The held ring of a robot joint's crossed roller bearing takes 1,000 N sideways with 74 N m of tilt, about 600 N on the worst roller. Measure from the face that carries the ring gear. Thirty-eight rollers, 4 mm in diameter and 3.9 mm long, run on a 50 mm circle at 10 mm height, crossed in turn at 45 degrees. The outer ring's bore is 50 mm, and a lip seal for a 49 mm surface runs from 1 to 6 mm. The gear has a 38.6 mm spigot, 2.5 mm high, with a 38 × 0.6 mm O-ring on it. A thin gear of 35.9 mm passes through the middle and swells by 0.45 mm; its diaphragm crosses above at 15.3 mm. Twelve M3 screws arrive on a 44 mm circle every 30 degrees, and a 2.5 mm dowel must be held at 15 degrees. We build 3,000 a year.

Rollers need a hard track and screws need soft threads, so the ring is 100Cr6 turned from bearing tube, with only the raceway induction hardened and then ground.

The raceway is a 90 degree vee, so crossed rollers bear on both flanks. A 1.1 mm relief at its root gives the wheel run-out and holds grease. The 38 mm bore clears the swelling gear and leaves 3.2 mm of steel behind the relief. The 49 mm outside doubles as the seal's running surface. Left soft, it would be grooved by the lips, and the threads lie only 1 mm beneath it, too close to harden it as well. So it is ground to 48.95 mm, hard chromed 0.025 mm thick with the rest of the ring masked, since chrome would tighten the threads and the spigot's socket, baked to drive out hydrogen, and polished without spiral marks.

The M3 threads are 5 mm deep. Their drill points end at about 7.3 mm, just short of the raceway's edge at 7.7 mm. The spigot's socket is 3 mm deep, and a 40.2 mm rebate at its mouth, 0.45 mm deep, forms the O-ring's groove with the spigot as its inner wall. The dowel hole is 0.01 mm under size for 4 mm, so the dowel stays put.

CAD program (build123d, mm):

```python
"""Inner ring. Origin on the face that carries the circular spline."""

import math
from build123d import *

PRESS = 0.01  # off the dowel's diameter, so that its hole grips it
EDGE = 0.3
EDGE_BREAK = 0.1
DRILL_POINT = 118
M3 = 3
M3_PITCH = 0.5
SPLINE_ORING = (38, 0.6)
SQUEEZE = 0.25
DOWEL_D = 2.5
DOWEL_ANGLE = 15
DOWEL_SEAT_DEPTH, DOWEL_DRILL_D, DOWEL_DRILL_DEPTH = 4, 2, 5
REAR_PCD, REAR_PLACES = 44, 12
REAR_ANGLES = [k * 360 / REAR_PLACES for k in range(REAR_PLACES)]
REAR_BOSS_H = 7.5
REAR_PLATE = 5.5
SPLINE_W = 6
SPIGOT_D = 38.6
SPIGOT_H = 2.5
SPLINE_GLAND = (1 - SQUEEZE) * SPLINE_ORING[1]  # depth of the O-ring's groove
INNER_D, INNER_BORE, INNER_W, INNER_PROUD = 49, 38, 14.5, 1
INNER_MOUTH = 1  # chamfer that clears the flexspline's bend
SOCKET_DEPTH = SPIGOT_H + 0.5  # takes the spline's spigot
REBATE_D = 40.2  # at the socket's mouth; with the spigot as its inner wall it is the O-ring's groove
ROLLER_PCD = 50
ROLLER_D = 4
RACE_H = 9  # roller circle above the outer ring's lower face
RACE_HALF = ROLLER_D / math.sqrt(2)  # half the diagonal of the square raceway: no play, and rollers 0.002 over size preload it
RELIEF_W = 1.1  # wheel run-out and grease channel at the root of each vee
THREAD_DEPTH, THREAD_DRILL_DEPTH = 5, 6.5  # M3 in both rings
SPLINE_Z = REAR_BOSS_H + REAR_PLATE
INNER_Z = SPLINE_Z + SPLINE_W
OUTER_Z = INNER_Z + INNER_PROUD
RACE_Z = OUTER_Z + RACE_H


def polar(d, angle):
    """The point at that angle on a circle of diameter d."""
    return d / 2 * math.cos(math.radians(angle)), d / 2 * math.sin(math.radians(angle))


def bolt_circle(d, angles, z=0):
    return [(*polar(d, a), z) for a in angles]


def half_section(*corners):
    """Sketch of a turned piece, from (diameter, height) corners."""
    with BuildSketch(Plane.XZ) as sketch:
        with BuildLine():
            Polyline(*[(d / 2, z) for d, z in corners], close=True)
        make_face()
    return sketch.sketch


def rims(builder, *corners):
    """The circular edges about the axis at those (diameter, height) corners."""
    circles = builder.edges().filter_by(GeomType.CIRCLE)
    return [e for e in circles if any(abs(e.radius - d / 2) + (e.arc_center - Vector(0, 0, z)).length < 1e-4 for d, z in corners)]


def point_length(d):
    return d / 2 / math.tan(math.radians(DRILL_POINT / 2))


def stepped_hole(d, depth, core, drill_depth):
    """Cutter for a blind hole down from z = 0 that is drilled to the core's size, then tapped or reamed to d."""
    with BuildPart() as hole:
        revolve(half_section((0, 0), (d, 0), (d, -depth), (core, -depth), (core, -drill_depth),
                             (0, -drill_depth - point_length(core))), Axis.Z)
    return hole.part


def tapped_hole(d, pitch, thread_depth, drill_depth):
    return stepped_hole(d, thread_depth, d - pitch, drill_depth)


def raceway(face_d, z, side):
    """Corners of a 90 degree raceway with its relief, from below to above; side is 1 in the outer ring, -1 in the inner."""
    root_d = ROLLER_PCD + side * 2 * RACE_HALF
    relief_d, mouth = root_d - side * RELIEF_W, abs(root_d - face_d) / 2
    return [(face_d, z - mouth), (relief_d, z - RELIEF_W / 2), (root_d, z - RELIEF_W / 2),
            (root_d, z + RELIEF_W / 2), (relief_d, z + RELIEF_W / 2), (face_d, z + mouth)]


with BuildPart() as ring:
    revolve(half_section(
        (INNER_BORE, INNER_W), (INNER_BORE, SOCKET_DEPTH), (SPIGOT_D, SOCKET_DEPTH), (SPIGOT_D, SPLINE_GLAND),
        (REBATE_D, SPLINE_GLAND), (REBATE_D, 0), (INNER_D, 0), *raceway(INNER_D, RACE_Z - INNER_Z, -1), (INNER_D, INNER_W)), Axis.Z)
    chamfer(rims(ring, (INNER_D, 0), (INNER_D, INNER_W)), EDGE)
    chamfer(rims(ring, (SPIGOT_D, SPLINE_GLAND)), EDGE_BREAK)
    chamfer(rims(ring, (INNER_BORE, INNER_W)), INNER_MOUTH)
    with Locations(*bolt_circle(REAR_PCD, REAR_ANGLES)):
        add(tapped_hole(M3, M3_PITCH, THREAD_DEPTH, THREAD_DRILL_DEPTH), rotation=(180, 0, 0), mode=Mode.SUBTRACT)
    with Locations(polar(REAR_PCD, DOWEL_ANGLE)):
        add(stepped_hole(DOWEL_D - PRESS, DOWEL_SEAT_DEPTH, DOWEL_DRILL_D, DOWEL_DRILL_DEPTH), rotation=(180, 0, 0), mode=Mode.SUBTRACT)

result = ring.part
```
